- Covers the outer edge of a 2 mm metal side plate in a quadcopter's camera cage, so that the battery's rubber band doesn't bear on metal.
- Edge corners as (y, z, radius) in mm, from the craft's centre and the floor: (-27, 22.5, 0), (-35.8, 34.5, 14), (-35.5, 49.8, 9.5), (-15, 51.9, 40), (8, 46.7, 60), (25.5, 37, 12), (24.9, 27.6, 1.5). There a heel juts out to the rear, which stays bare.
- The plate stands on a deck at z = 22.5.
- An antenna foot, with its flat underside at z = 50.5, should rest on this piece at y = -4.6.
- The band, 3.5 mm wide and with about 7 N of tension in it, bends by 82° over the top.
- Two per craft, 600 a year.

The antenna foot settles the thickness. At y = -4.6 the metal edge is at z = 49.55 and slopes by 12.7°, which leaves 0.95 mm under the foot. A strip 0.9 mm thick takes up 0.92 mm of that height, so the foot practically rests on it.

The band presses with 2 x 7 x sin 41° = 9 N on 3.5 x 2 mm, or 1.3 MPa, which solid nylon bears easily. The piece is sintered in PA12, lying flat: the long curve with its changing radii needs no forming tool, and the strip finds its own place on the edge for gluing.

It is 2 mm wide, flush with the plate. It starts 0.2 mm above the deck, so it can't hold the plate off its seat, and ends at z = 29.1, just above the heel's inner corner.

The model, in FreeCAD:

```python
"""Arch trim, drawn flat: its x is the craft's y, its y the craft's z."""

import math

import FreeCAD as App
import Part
from FreeCAD import Vector

BAND_T = 1
BATTERY_H = 17
FOAM_T = 2
PLATE_T = 2.5
PLATE_Z = BAND_T + BATTERY_H + FOAM_T
DECK = PLATE_Z + PLATE_T
ARM_L = 65.5
TRIM_T = 0.9
SIDE_T = 2
HEEL_Y, HEEL_Z, HEEL_R = 28.5, 27.6, 1.5                 # the rear leg has a heel that holds its nut
ARCH = [(-27, DECK, 0), (-35.8, 34.5, 14), (-35.5, 49.8, 9.5), (-15, 51.9, 40), (8, 46.7, 60), (25.5, 37, 12), (24.9, HEEL_Z, HEEL_R), (HEEL_Y, HEEL_Z, HEEL_R), (HEEL_Y, DECK, 0)]
SLIP = 0.2


def outline(corners):
    """A face through corners (x, y, radius)."""
    points, bends = [Vector(x, y, 0) for x, y, _ in corners], []
    for k, (point, (_, _, radius)) in enumerate(zip(points, corners)):
        back, ahead = ((points[(k + step) % len(points)] - point).normalize() for step in (-1, 1))
        half = back.getAngle(ahead) / 2
        leg = radius / math.tan(half)
        bends.append((point + back * leg, point + (back + ahead).normalize() * (radius / math.sin(half) - radius), point + ahead * leg))
    edges = []
    for bend, following, (_, _, radius) in zip(bends, bends[1:] + bends[:1], corners):
        if radius:
            edges.append(Part.Arc(*bend).toShape())
        edges.append(Part.LineSegment(bend[2], following[0]).toShape())
    return Part.Face(Part.Wire(edges))


shape = outline(ARCH)
up = Vector(0, 0, SIDE_T)
trim = shape.makeOffset2D(TRIM_T).extrude(up).cut(shape.extrude(up))
trim = trim.common(Part.makeBox(2 * ARM_L, ARM_L, SIDE_T, Vector(-ARM_L, DECK + SLIP, 0)))
trim = trim.cut(Part.makeBox(ARM_L, ARM_L, SIDE_T, Vector(0, HEEL_Z + HEEL_R - ARM_L, 0)))

result = trim
Part.show(result)
```
